- Holds down the rear end of a drone's battery hatch. A single screw holds the front end.
- Datum: s runs back from the pod's nose; depths are measured inward from the pod's outside.
- The hatch is a painted ASA sheet, 1.2 thick, and ends at s = 305.5. Its back is nearly level along s and falls about 1.9 at 45 either side of the middle.
- The pod's ledge begins at s = 301 and runs aft. Its underside is 4.0 deep.
- A frame stands at s = 310.
- The hatch goes on tilted by 4°, slides aft 8 and swings down.
- Load: about 25 N upward, from suction and a squeezed seal.
- Rain and sun; 200 a year.

The piece has to join the hatch's inside and pass under a ledge 4.0 deep, so it is a step. The land is bonded to the hatch from s = 286 to 300, and stops 1 short of the ledge. From there a tongue 2 thick runs on to s = 307. That gives 6 of hook under the ledge and leaves 3 to the frame. Its top is 4.1 deep, which clears the ledge by 0.1 as drawn. Powder printing holds only about ±0.3. A tongue 0.3 high still slides in: the sponge seal between hatch and ledge, 2 thick and squeezed to 1.4 as drawn, gives the missing 0.2. One 0.3 low lets the seal lift the hatch by 0.4 and swell to 1.8, and so light a squeeze may let rain in. So before bonding, the step from the land's top down to the tongue's is measured, and where it is over 2.75 the land's top is sanded.

Both faces follow the pod's curve, which would need a shaped tool if moulded. At 200 a year I print it in PA12 powder. It is 90 wide, which spreads the pull over a thin sheet. With 25 N acting about 4 from the step, bending is 100 / (90 x 2² / 6) = 1.7 MPa, so stiffness and handling set the 2 mm, not strength. The corners are rounded to 4.

The model, in CadQuery:

```python
"""Battery hatch tongue. The origin is at the pod's nose: y is s, and z points up, so depths run toward -z."""

import math
import cadquery as cq

BOND, EDGE_BOND = 0.15, 0.1  # glue line under the hatch; here the second is the free gap under the ledge, without glue
POD_ROWS = [  # station, half width, height, depth, fullness above and below (2 is an ellipse)
    (0, 28, 28, 28, 2, 2),
    (20, 47, 43, 48, 2.1, 2.1),
    (55, 69, 59, 72, 2.3, 2.6),
    (105, 87, 72, 91, 2.6, 3.2),
    (185, 99, 82, 103, 3, 3.9),
    (305, 100, 83, 109, 3.4, 4.2),
    (505, 96, 72, 116, 3.4, 4.2),
    (675, 84, 60, 119, 3.2, 3.8),
    (755, 74, 54, 111, 3, 3.3),
    (855, 61, 46, 90, 2.7, 2.8),
    (965, 47, 37, 64, 2.4, 2.4),
    (1075, 35, 30, 44, 2.2, 2.2),
    (1150, 28, 25, 35, 2.1, 2.1),
    (1230, 19, 18, 25, 2, 2),
    (1310, 7, 8, 11, 2, 2),
]
POD_WALL, POD_DRAFT = 1.2, 3
BATTERY_HATCH = (88, 306, 45)
LEDGE = 5
RIM_WALL = 1.4
SEAL_GAP = 1.4
TONGUE_WIDTH, TONGUE_LAND, TONGUE_THICK = 90, 14, 2
SIDES = (1, -1)  # left, right
FAR = 400


def tan(degrees):
    return math.tan(math.radians(degrees))


def about(middle, size):
    return middle - size / 2, middle + size / 2


def slab(x, y, z):
    """A block between two values on each axis."""
    return (
        cq.Workplane("XY")
        .box(abs(x[1] - x[0]), abs(y[1] - y[0]), abs(z[1] - z[0]))
        .translate((sum(x) / 2, sum(y) / 2, sum(z) / 2))
    )


def pocket(x, y, radius, z):
    """A block with round upright corners."""
    return slab(x, y, z).edges("|Z").fillet(radius)


def last_at(values, x):
    """The index of the last of the rising values that is not above x."""
    return sum(value <= x for value in values) - 1


def blend(rows, x):
    """The row at x, on curves that pass through the given rows and never overshoot them."""
    rates = [[(v - u) / (b[0] - a[0]) for u, v in zip(a, b)] for a, b in zip(rows, rows[1:])]
    slopes = [rates[0], *([2 * p * q / (p + q) if p * q > 0 else 0 for p, q in zip(a, b)] for a, b in zip(rates, rates[1:])), rates[-1]]
    k = min(max(last_at([row[0] for row in rows], x), 0), len(rows) - 2)
    step = rows[k + 1][0] - rows[k][0]
    t = (x - rows[k][0]) / step
    return [(1 + 2 * t) * (1 - t) ** 2 * a + t * (1 - t) ** 2 * step * p + t * t * (3 - 2 * t) * b + t * t * (t - 1) * step * q
            for a, b, p, q in zip(rows[k], rows[k + 1], slopes[k], slopes[k + 1])][1:]


def steps(first, last, count):
    return [first + (last - first) * k / count for k in range(count + 1)]


def arch(half, high, fullness, draft=0):
    """Half a rounded section, from +x over the crown (or under the keel) to -x."""
    lean, turns = tan(draft) * abs(high), steps(0, math.pi, 400)
    rise = [0, *(math.sin(t) ** (2 / fullness) for t in turns[1:-1]), 0]
    fine = [cq.Vector((half - lean * r) * math.copysign(abs(math.cos(t)) ** (2 / fullness), math.cos(t)), high * r) for t, r in zip(turns, rise)]
    run = [0]
    for a, b in zip(fine, fine[1:]):
        run.append(run[-1] + (b - a).Length)
    spots = [(last_at(run, s), s) for s in steps(0, run[-1], 12)[1:-1]]
    points = [fine[0], *(fine[i] + (fine[i + 1] - fine[i]) * ((s - run[i]) / (run[i + 1] - run[i])) for i, s in spots), fine[-1]]
    ends = [cq.Vector(-lean, way * high).normalized() * (run[-1] / 12) for way in SIDES]
    return cq.Edge.makeSpline(points, tangents=ends, parameters=list(range(13)), scale=False)


def station(y):
    return cq.Location(cq.Plane.named("XZ", origin=(0, y, 0)))


def pod_row(s, inset=0):
    row, ahead = blend(POD_ROWS, s), blend(POD_ROWS, s + 0.5)
    return [row[k] - inset * math.hypot(1, (ahead[k] - row[k]) / 0.5) for k in range(3)] + row[3:]


def pod_arch(row, side):
    half, height, depth, above, below = row
    return arch(half, height, above, POD_DRAFT) if side > 0 else arch(half, -depth, below, POD_DRAFT)


def pod_section(row):
    return cq.Wire.assembleEdges([pod_arch(row, 1), pod_arch(row, -1)])


def pod_body(first, last, inset):
    """The pod's shape between two stations, inset from its outside."""
    sections = [pod_section(pod_row(s, inset)).moved(station(s)) for s in steps(first, last, max(round((last - first) / 22), 3))]
    return cq.Workplane(obj=cq.Solid.makeLoft(sections))


LEDGE_UNDER = POD_WALL + SEAL_GAP + RIM_WALL
edge = BATTERY_HATCH[1]
toward = 1

step = edge - toward * (LEDGE + 1)
tongue = (
    pod_body(edge - 26, edge + 26, POD_WALL + BOND)
    .cut(slab((-FAR, FAR), (step, edge + toward * FAR), (-FAR, FAR)))
    .union(pod_body(edge - 28, edge + 28, LEDGE_UNDER + EDGE_BOND))
    .cut(pod_body(edge - 30, edge + 30, LEDGE_UNDER + EDGE_BOND + TONGUE_THICK))
    .intersect(pocket(about(0, TONGUE_WIDTH), (step - toward * TONGUE_LAND, edge + toward), 4, (0, FAR)))
)

result = tongue
```
